This is the turning shoulder of a robot arm, 3,000 a year. Datum: upright first axis and floor; X forward, Y left.

- Reducer case at z 250: spigot 200 x 8, fourteen M10 on 232, from 164.75° every 22.5°.
- Above it: a gear 184 across (z 266 to 282), bearing 100 x 10 (z 286 to 296), seal 80 x 8 (z 299 to 307), fixed 60 mm cable tube.
- First motor: 130 square, pilot 110, four M8 on 145; face z 306, 115 from the axis at 131°. Its 54 mm pinion reaches z 264.
- Second axis crosswise at x 75, z 425. Same motor at y -55; reducer at y -116, spigot 100, twelve M12 at radius 84, 0 and ±22° from each quarter, and an 8 mm dowel at radius 78, 45° up and forward. Peak 3,500 N m.
- Stop pin, 35 mm, at x 180, taking 32 kN 80 mm below z 250.
- Harness clip, M6, at (-107, -49, 404). Harness loop bracket under z 250: two M6, at (153, -109) and (178, -92). Cable grommet at z 320: four M4 on 76, from 45°.
- Lifting: the robot weighs 250 kg and an M10 eye carries 230, so it hangs from two, at (25, -84, 532) and (194, 68, 320).

Coolant mist.

Two heavy drives meet here at right angles, and the stop pin adds a shock. Ductile iron gives stiffness and doesn't crack at a blow. The turret is sand cast sole up on cores, milled from four sides and painted.

The reducer pilot, the 192 mm gear chamber and the bearing and seal seats are all bored from below about one axis. The first motor's pilot opens into that chamber, so motor and pinion come out together.

The second axis has a wall 61 mm thick between motor and reducer. At peak each of its twelve screws takes 3,500/0.084/12 = 3.5 kN sideways. They are sunk 19 mm, which leaves 42 of metal under their heads. A hood round the motor braces this wall and shields the motor.

The stop pin has a seat 45 deep in a boss of its own. A post carries the harness clip.

CAD program (build123d, mm):

```python
"""Turret."""

import math
from collections import namedtuple
from functools import cache
from build123d import *

SHOULDER_X, SHOULDER_Z = 75, 425
ARM_LENGTH = 840
FLANGE_X = 90
STOCK = 3
DRAFT = 1.5
LEAD_IN = 0.5  # chamfer of seats, spigots and shaft ends
WIDE_PLAY = 0.15
SQUEEZED = 0.8  # of a rubber seal's free thickness
FINE_CORD = 1
SHIM = 0.5  # picked at assembly, in steps of 0.02, to set a gear's backlash or to clamp a bearing
TIGHT = 0.02  # goes on a shaft that is pressed into a bearing or a hub
PITCH = {3: 0.5, 4: 0.7, 5: 0.8, 6: 1, 8: 1.25, 10: 1.5, 12: 1.75, 16: 2}
CLEARANCE = {3: 3.4, 4: 4.5, 5: 5.5, 6: 6.6, 8: 9, 10: 11, 12: 13.5, 16: 18}
COUNTERBORE = {4: 8, 5: 9.5, 6: 11, 8: 15, 10: 18, 12: 20, 16: 36}
Holes = namedtuple("Holes", "name at points d depth screw thread pitch sink reamed above", defaults=(0, 0, 0, None, False, 0))
Bore = namedtuple("Bore", "name at d depth fit centre above", defaults=(False, (0, 0), 0))
Pocket = namedtuple("Pocket", "name at circles depth above", defaults=(0, 0))
Turned = namedtuple("Turned", "outside inside edge", defaults=((), LEAD_IN))
Gear = namedtuple("Gear", "module teeth start width")
Key = namedtuple("Key", "width height length sunk hub")  # DIN 6885 A: depths in shaft and hub
Ring = namedtuple("Ring", "bore outside width")  # a bearing or a seal
CENTRE = [(0, 0)]


def top(z, x=0, y=0):
    return Plane((x, y, z), (1, 0, 0), (0, 0, 1))


def right(y, x=0, z=0):
    return Plane((x, y, z), (1, 0, 0), (0, -1, 0))


def front(x, y=0, z=0):
    return Plane((x, y, z), (0, 1, 0), (1, 0, 0))


def back(plane):
    """The same face seen from its other side; points on it are flipped()."""
    return Plane(plane.origin, plane.x_dir, -plane.z_dir)


def flipped(points):
    return [(p[0], -p[1], *p[2:]) for p in reversed(points)]


def on(plane, x=0, y=0, z=0, turn=0):
    return Plane(plane.location * Pos(x, y, z) * Rot(0, 0, turn))


def polar(radius, angle, centre=(0, 0)):
    return centre[0] + radius * math.cos(math.radians(angle)), centre[1] + radius * math.sin(math.radians(angle))


def radial(plane, radius, angle):
    """A face on a round about the plane's z, looking outward."""
    origin = on(plane, *polar(radius, angle)).origin
    return Plane(origin, plane.z_dir, origin - plane.origin)


def bolt_circle(d, count, start=0):
    return [polar(d / 2, start + 360 * k / count) for k in range(count)]


def oblong(x0, x1, y0, y1, r):
    """The four corner circles of a rounded rectangle."""
    return [(x1 - r, y1 - r, r), (x0 + r, y1 - r, r), (x0 + r, y0 + r, r), (x1 - r, y0 + r, r)]


def grown(circles, by):
    return [(x, y, r + by) for x, y, r in circles]


def slope(angle):
    return math.tan(math.radians(angle))


def tapped(name, at, points, screw, thread, through=False, pitch=0, sink=None, above=0):
    pitch = pitch or PITCH[screw]
    return Holes(name, at, points, screw - pitch, thread if through else thread + 3 * pitch, screw, thread, pitch, sink, False, above)


def clear(name, at, points, screw, depth, sunk=None, above=0):
    return Holes(name, at, points, CLEARANCE[screw], depth, screw, sink=None if sunk is None else (COUNTERBORE[screw], sunk), above=above)


def dowels(name, at, points, d, depth):
    return Holes(name, at, points, d, depth, reamed=True)


def sealed_bore(name, at, d, depth, cord):
    """A fitted bore with a recess at its mouth, in which the mating face squeezes an O-ring."""
    recess = SQUEEZED * cord
    return [Bore("O-ring seat", at, d + 2.8 * cord, recess), Bore(name, on(at, z=-recess), d, depth - recess, True)]


Motor = namedtuple("Motor", "name side length cap flange pilot spigot circle screw shaft reach tap key grams rating")
KEY_8 = Key(8, 7, 25, 4, 3.3)
MAIN_MOTOR = Motor("Main motor", 130, 252, 34, 14, 110, 4, 145, 8, 24, 41, 8, KEY_8, 14000, "2.7 kW, 12 N m at stall, 36 peak, up to 5000 rpm, 200 V 13 A")
Reducer = namedtuple("Reducer", "name outside gap flange pilot body length carrier spigot hub neck case_screw case_holes screw holes dowel nipple draw_bolt ratio grams rating")
J2_REDUCER = Reducer("J2 reducer", 238, 12, 16, 200, 190, 78, 198, 100, 40, 56, 10, bolt_circle(218, 16, 11.25), 12,
                     [polar(84, 90 * k + a) for k in range(4) for a in (-22, 0, 22)], [polar(78, 45)], (-18, -41), 100, 141, 17000, "1400 N m")
BASE_TOP = 244
STOP_RADIUS = 180
STOP_PIN = (35, 132)  # soft steel: an overrun at full speed bends it, and it is then renewed
TUBE_D = 60
TURRET_SOLE, TURRET_PARTING, DECK_TOP, J1_MOTOR_SEAT = 250, 296, 303, 306
J2_FACE, J2_MOTOR_FACE, SHOULDER_RADIUS, HOOD_RADIUS, HOOD_START = -116, -55, 124, 132, -68
J1_PINION, J1_WHEEL = Gear(2, 25, 0, 20), Gear(2, 90, 0, 16)
J1_MOTOR_ANGLE = 131
J1_MOTOR_AT = polar((J1_PINION.teeth + J1_WHEEL.teeth) * J1_WHEEL.module / 2, J1_MOTOR_ANGLE)
J1_MOTOR_PLANE = on(top(J1_MOTOR_SEAT), *J1_MOTOR_AT, turn=J1_MOTOR_ANGLE)
J2_PLANE = right(J2_FACE, SHOULDER_X, SHOULDER_Z)
J2_MOTOR_PLANE = on(back(right(J2_MOTOR_FACE, SHOULDER_X, SHOULDER_Z)), turn=90)
DECK = [(194, 68, 19), (*J1_MOTOR_AT, 96), (0, 0, 138), (193, -106, 20)]
DECK_SOLE = [(160, 30, 30), (*polar(80, J1_MOTOR_ANGLE), 84), (0, 0, 128), (170, -92, 28)]
J1_CASE_HOLES = bolt_circle(232, 16, J1_MOTOR_ANGLE + 11.25)[1:-1]  # none under the pinion
J1_CASE_PILOT = 200
J1_BEARING, J1_SEAL, J2_SEAL = Ring(80, 100, 10), Ring(TUBE_D, 80, 8), Ring(J2_REDUCER.hub, 62, 7)
J1_BEARING_Z, J1_SEAL_TOP, INPUT_SEAL_DEPTH = 286, 307, 16


def motor_seat(motor, plane, thread, cord=0):
    pilot = ("motor pilot", plane, motor.pilot, motor.spigot + 1)
    return [*(sealed_bore(*pilot, cord) if cord else [Bore(*pilot, True)]),
            tapped("motor threads", plane, bolt_circle(motor.circle, 4, 45), motor.screw, thread)]


J2_BOLTS = clear("carrier screws", J2_MOTOR_PLANE, J2_REDUCER.holes, 12, J2_MOTOR_FACE - J2_FACE + 1, sunk=19)
EYE_HOLE = tapped("eyebolt thread", top(SHOULDER_Z + 107), [(SHOULDER_X - 50, -84)], 10, 20, sink=(48, 0), above=26)
LIFTING_HOLE = tapped("second eyebolt thread", top(TURRET_PARTING + 24), [DECK[0][:2]], 10, 20, sink=(48, 0), above=46)
STOP_SEAT = Bore("stop pin seat", back(top(TURRET_SOLE, STOP_RADIUS)), STOP_PIN[0], 45, True)
STOP_LOCK = tapped("stop pin set screw", front(STOP_RADIUS + STOP_PIN[0] / 2 + 12, z=TURRET_SOLE + 15), CENTRE, 6, 14, True, above=2)
J1_GREASE = tapped("J1 grease ports", top(DECK_TOP - 1), [polar(78, 40), polar(78, 200)], 8, 19, True, 1, (14, 0), 3)
J2_OUTLET = tapped("J2 grease outlet", radial(on(J2_PLANE, z=-21), SHOULDER_RADIUS, 135), CENTRE, 10, 12, pitch=1)._replace(depth=102)
HOOD_THREADS = [tapped("equipment thread", front(*at), CENTRE, 6, 10, above=1) for at in ((207, -10, 420), (208.5, 18, 371))]
CLIP_POST = 404
TURRET_CLIP = tapped("harness clip thread", top(CLIP_POST), [(-107, -49)], 6, 12, sink=(30, 0), above=STOCK + 1)
LOOP_FACE = on(back(top(TURRET_SOLE)), 55, 178, turn=-35)
LOOP_THREADS = tapped("loop bracket threads", LOOP_FACE, [(120, 0), (150, 0)], 6, 14)
GROMMET_SEAT = top(320)
GROMMET_THREADS = tapped("grommet threads", GROMMET_SEAT, bolt_circle(76, 4, 45), 4, 8)
TURRET_CUTS = [
    Pocket("sole", back(top(TURRET_SOLE)), oblong(-175, 235, -185, 170, 40), above=STOCK + 1),
    Bore("reducer pilot", back(top(TURRET_SOLE)), J1_CASE_PILOT, 9, True),
    Bore("gear chamber", back(top(TURRET_SOLE + 9)), 192, 26),
    Bore("bearing seat", back(top(J1_BEARING_Z - 1)), J1_BEARING.outside, J1_BEARING.width + 1, True),
    Bore("seal seat", back(top(J1_BEARING_Z + J1_BEARING.width)), J1_SEAL.outside, 11, True),
    Bore("inner ring relief", back(top(J1_BEARING_Z + J1_BEARING.width)), 93, 1.5),
    Bore("cable way", back(top(J1_SEAL_TOP)), 66, 15),
    tapped("case threads", back(top(TURRET_SOLE)), flipped(J1_CASE_HOLES), 10, 21),
    STOP_SEAT, LOOP_THREADS,
    Pocket("J1 motor seat", J1_MOTOR_PLANE, oblong(-66, 74, -74, 74, 12), above=STOCK + 1),
    *motor_seat(MAIN_MOTOR, J1_MOTOR_PLANE, 13, FINE_CORD),
    Bore("pinion chamber", on(J1_MOTOR_PLANE, z=-5), 60, 39),
    Bore("pinion screw relief", on(J1_MOTOR_PLANE, z=-44), 34, 7),
    EYE_HOLE, LIFTING_HOLE, J1_GREASE, TURRET_CLIP, GROMMET_THREADS,
    Pocket("J2 carrier seat", J2_PLANE, oblong(-175, 175, DECK_TOP + 1 - SHOULDER_Z, 165, 26), above=10),
    Bore("carrier pilot", J2_PLANE, J2_REDUCER.spigot, 5, True),
    dowels("carrier dowel", J2_PLANE, J2_REDUCER.dowel, 8, 10),
    Bore("J2 motor seat", J2_MOTOR_PLANE, 194, 0, above=10),
    *motor_seat(MAIN_MOTOR, J2_MOTOR_PLANE, 13),
    Bore("input gear way", on(J2_MOTOR_PLANE, z=-5), 50, 53),
    Bore("input seal seat", on(J2_MOTOR_PLANE, z=-5), J2_SEAL.outside, INPUT_SEAL_DEPTH - 5, True),
    J2_BOLTS,
]
J3_FACE = -92
HEAD = (0, ARM_LENGTH)
J3_PLANE = right(J3_FACE)
J4_SEAL = Ring(110, 130, 8)
J4_SHOULDER = 116
PASSAGE = 57
J4_CAP = Turned([(166, 15)], [(J4_SHOULDER, 6), (J4_SEAL.outside, 9)], 0.8)
FOREARM_REAR = 263
ROOT_RADIUS = 66
WRIST_SEAL_FACE = -57
HUB_FACE = -56
WRIST_BEARING = Ring(80, 96, 8)
WRIST_SHOULDER = 91
CHEEK_RADIUS = 55
BARREL_RADIUS = 61
J6_BEARING_X, NOSE_SPIGOT = 47, 104
J6_SEAL = Ring(85, 95, 5)
NOSE = Turned([(NOSE_SPIGOT - WIDE_PLAY, 3), (2 * BARREL_RADIUS, 8), (101, 23)], [(WRIST_BEARING.outside, WRIST_BEARING.width + SHIM), (WRIST_SHOULDER, 20 - SHIM), (J6_SEAL.outside, 6)])
FLANGE_LENGTH = FLANGE_X - J6_BEARING_X
FLANGE = Turned([(WRIST_BEARING.bore + TIGHT, WRIST_BEARING.width + SHIM), (J6_SEAL.bore, 27 - SHIM), (92, 8)], [(62, 3), (PASSAGE, FLANGE_LENGTH - 3)])
ZERO_MARKS = {piece: Holes("zero mark", face, CENTRE, 3, 1, above=3) for piece, face in {
    "J1 base": radial(top(BASE_TOP - 7), 140.5, 225), "J1 turret": radial(top(TURRET_SOLE + 6), 133.5, 225),
    "J2 turret": radial(on(J2_PLANE, z=-7), SHOULDER_RADIUS, 0), "J2 arm": radial(right(-151), 123, 0),
    "J3 arm": radial(right(-138, *HEAD), 86, -35), "J3 elbow": radial(on(J3_PLANE, z=-10), 97.5, -35),
    "J4 cap": top(J4_CAP.outside[0][1], 0, 71), "J4 forearm": radial(front(FOREARM_REAR + 7), ROOT_RADIUS, 90),
    "J5 wrist": back(right(WRIST_SEAL_FACE, -64)), "J5 head": radial(right(HUB_FACE + 5), CHEEK_RADIUS, 180),
    "J6 nose": radial(top(24), NOSE.outside[-1][0] / 2, 0), "J6 flange": radial(top(FLANGE_LENGTH - 4), FLANGE.outside[-1][0] / 2, 0)}.items()}


def outline(circles):
    """The belt round circles (x, y, r) listed anticlockwise; a negative r is a hollow corner."""
    if len(circles) == 1:
        return Pos(*circles[0][:2]) * Wire.make_circle(circles[0][2])
    pairs = list(zip(circles, circles[1:] + circles[:1]))
    normals = [math.degrees(math.atan2(b[1] - a[1], b[0] - a[0]) - math.acos((a[2] - b[2]) / math.dist(a[:2], b[:2]))) for a, b in pairs]
    edges = []
    for k, (a, b) in enumerate(pairs):
        start, end = normals[k - 1], normals[k]
        sweep = (end - start) % 360 - 360 * (a[2] < 0)
        edges.append(Edge.make_three_point_arc(*(polar(a[2], start + sweep * t, a) for t in (0, 0.5, 1))))
        edges.append(Edge.make_line(polar(a[2], end, a), polar(b[2], end, b)))
    return Wire(edges)


def lofted(plane, levels, ruled=True):
    """A solid through (height, circles) levels over the plane."""
    return Solid.make_loft([plane.offset(z) * outline(circles) for z, circles in levels], ruled)


def prism(plane, circles, z0, z1):
    return Solid.extrude(plane.offset(z0) * Face(outline(circles)), plane.z_dir * (z1 - z0))


def draft_levels(circles, height, edge=0, start=0, angle=DRAFT):
    """Levels that taper from the parting to a height, where the edge is rounded over."""
    way, lean = math.copysign(1, height - start), (abs(height - start) - edge) * slope(angle)
    return [(height - way * edge * (1 - math.sin(t)), grown(circles, -lean - edge * (1 - math.cos(t)))) for t in map(math.radians, (0, 30, 60, 90) if edge else (0,))]


def drafted(plane, circles, z0, z1, edge=0, angle=DRAFT):
    """A cast block, widest on the plane, or at its end nearest to it."""
    if z0 < 0 < z1:
        levels = draft_levels(circles, z0, 0, 0, angle) + [(0, circles)] + draft_levels(circles, z1, 0, 0, angle)
    else:
        levels = [(z0, circles)] + draft_levels(circles, z1, 0, z0, angle)
    block = lofted(plane, levels)
    ends = block.faces().sort_by(Axis(plane.origin, plane.z_dir * (z1 - z0)))
    return block.fillet(edge, ends[-1].edges() + (ends[0].edges() if z0 < 0 < z1 else [])) if edge else block


def revolved(plane, points):
    """A solid about the plane's z through (r, z) or (r, z, fillet) corners."""
    with BuildPart() as solid:
        with BuildSketch(Plane(plane.origin, plane.x_dir, -plane.y_dir)) as section:
            Polygon(*[p[:2] for p in points], align=None)
            for r, z, radius in (p for p in points if len(p) == 3):
                fillet(section.vertices().sort_by_distance((r, z))[0], radius)
        revolve(axis=Axis(plane.origin, plane.z_dir))
    return solid.part.solid()


def drill_point(d):
    """Height of a carbide drill's point; the large drills are flat."""
    return d / 2 * slope(20) if d <= 25 else 0


def cutters(feature):
    """The solids that a machined feature takes away."""
    at, high = feature.at, feature.above
    if isinstance(feature, Pocket):
        return [prism(at, feature.circles, -feature.depth, high)]
    r, deep = feature.d / 2, -feature.depth
    if isinstance(feature, Bore):
        mouth = [(r, -LEAD_IN), (r + LEAD_IN, 0)] if feature.fit else [(r, high)]
        return [revolved(on(at, *feature.centre), [(0, deep), (r, deep), *mouth, (0, high)])]
    wall = [(0, deep - drill_point(feature.d)), (r, deep)]
    if feature.reamed:
        wall = [(0, deep - 1 - drill_point(feature.d - 0.2)), (r - 0.1, deep - 1), (r - 0.1, deep), (r, deep)]
    if feature.thread:
        wall += [(r, -feature.thread)] * (feature.thread < feature.depth) + [(feature.screw / 2, -feature.thread)]
    if feature.sink:
        wall += [(wall[-1][0], -feature.sink[1]), (feature.sink[0] / 2, -feature.sink[1])]
    hole = revolved(Plane.XY, wall + [(wall[-1][0], high), (0, high)])
    return [on(at, *point).location * hole for point in feature.points]


def machine(*features):
    """Takes the features off the part that is being built."""
    batches = [cutters(feature) for feature in features if isinstance(feature, Pocket)]
    batches += [[solid for feature in features if isinstance(feature, kind) for solid in cutters(feature)] for kind in (Bore, Holes)]
    for solids in filter(None, batches):
        add(solids, mode=Mode.SUBTRACT)


def pedestal(radius, y0, y1):
    """The J2 wall: round over the axis, spreading down into the deck."""
    high = SHOULDER_Z - TURRET_PARTING
    spread, lean = high * slope(DRAFT), (high + radius) * slope(1)
    with BuildPart() as wall:
        with BuildSketch(right(y1 + 10, SHOULDER_X, SHOULDER_Z)):
            with BuildLine():
                ThreePointArc(polar(radius, DRAFT), (0, radius), polar(radius, 180 - DRAFT))
                Polyline(polar(radius, 180 - DRAFT), (-radius - spread, -high), (radius + spread, -high), polar(radius, DRAFT))
            make_face()
        extrude(amount=y1 - y0 + 20)
        with BuildSketch(front(0)):
            Polygon((y0 - lean, TURRET_PARTING), (y1 + lean, TURRET_PARTING), (y1, SHOULDER_Z + radius + 1), (y0, SHOULDER_Z + radius + 1), align=None)
        extrude(amount=300, both=True, mode=Mode.INTERSECT)
    return wall.part


@cache
def turret_skin():
    with BuildPart() as hollow:
        add(lofted(Plane.XY, [(DECK_TOP - 0.5, oblong(-120, 186, J2_MOTOR_FACE + STOCK + 5, 150, 8)), (570, oblong(-120, 192, J2_MOTOR_FACE + STOCK - 0.5, 150, 8))]))
        fillet(hollow.faces().sort_by(Axis.Z)[0].edges(), 6)
        add(prism(J2_PLANE, [(0, 0, HOOD_RADIUS - 14), (-200, 200, 10), (-200, -150, 10), (115, -150, 10)], -300, 0), mode=Mode.INTERSECT)
    with BuildPart() as hood:  # shields the J2 motor and braces the wall
        add(pedestal(HOOD_RADIUS, HOOD_START, 80))
        fillet(hood.faces().sort_by(Axis.Y)[0].edges().sort_by(Axis.Z)[1:], 6)
        with BuildSketch(front(0)):
            Polygon((J2_MOTOR_FACE + STOCK, 570), (J2_MOTOR_FACE + STOCK + 1, 548), (80, TURRET_PARTING - 4), (120, TURRET_PARTING - 4), (120, 570), align=None)
        extrude(amount=300, both=True, mode=Mode.SUBTRACT)
        add(hollow.part, mode=Mode.SUBTRACT)
    with BuildPart() as skin:
        add(lofted(Plane.XY, [(TURRET_SOLE - STOCK, DECK_SOLE), (TURRET_PARTING - 8, grown(DECK, -1)), (TURRET_PARTING, DECK), *draft_levels(DECK, DECK_TOP, 2, TURRET_PARTING)]))
        add(revolved(Plane.XY, [(0, TURRET_SOLE - STOCK), (133, TURRET_SOLE - STOCK), (134.5, TURRET_PARTING), (0, TURRET_PARTING)]))
        add(pedestal(SHOULDER_RADIUS, J2_FACE - STOCK, J2_MOTOR_FACE - 5))
        add(hood.part)
        add(drafted(on(J1_MOTOR_PLANE, z=-8), oblong(-64, 68, -68, 68, 12), 0, 8 + STOCK))
        add(revolved(Plane.XY, [(0, TURRET_PARTING), (49, TURRET_PARTING), (47, GROMMET_SEAT.origin.Z, 2), (0, GROMMET_SEAT.origin.Z)]))
        add(drafted(top(TURRET_PARTING), [(*DECK[0][:2], 15)], 0, 26, 3))  # lifting boss
        add(drafted(top(TURRET_PARTING), [(STOP_RADIUS, 0, 31)], 0, TURRET_SOLE - STOCK - TURRET_PARTING))  # round the stop pin's seat
        add(drafted(top(DECK_TOP - 2), [(*TURRET_CLIP.points[0], 14)], 0, CLIP_POST + STOCK - DECK_TOP + 2, angle=2))
    return skin.part


@cache
def turret_room():
    return revolved(Plane.XY, [(0, TURRET_SOLE - STOCK - 1), (93, TURRET_SOLE - STOCK - 1), (92, J1_BEARING_Z - 1 - STOCK, 5), (38, J1_BEARING_Z - 1 - STOCK, 4), (30, 304), (30, GROMMET_SEAT.origin.Z + 1), (0, GROMMET_SEAT.origin.Z + 1)])


with BuildPart() as turret:
    add(turret_skin())
    add(turret_room(), mode=Mode.SUBTRACT)
    machine(*TURRET_CUTS, J2_OUTLET, STOP_LOCK, *HOOD_THREADS, ZERO_MARKS["J1 turret"], ZERO_MARKS["J2 turret"])

result = turret.part
```
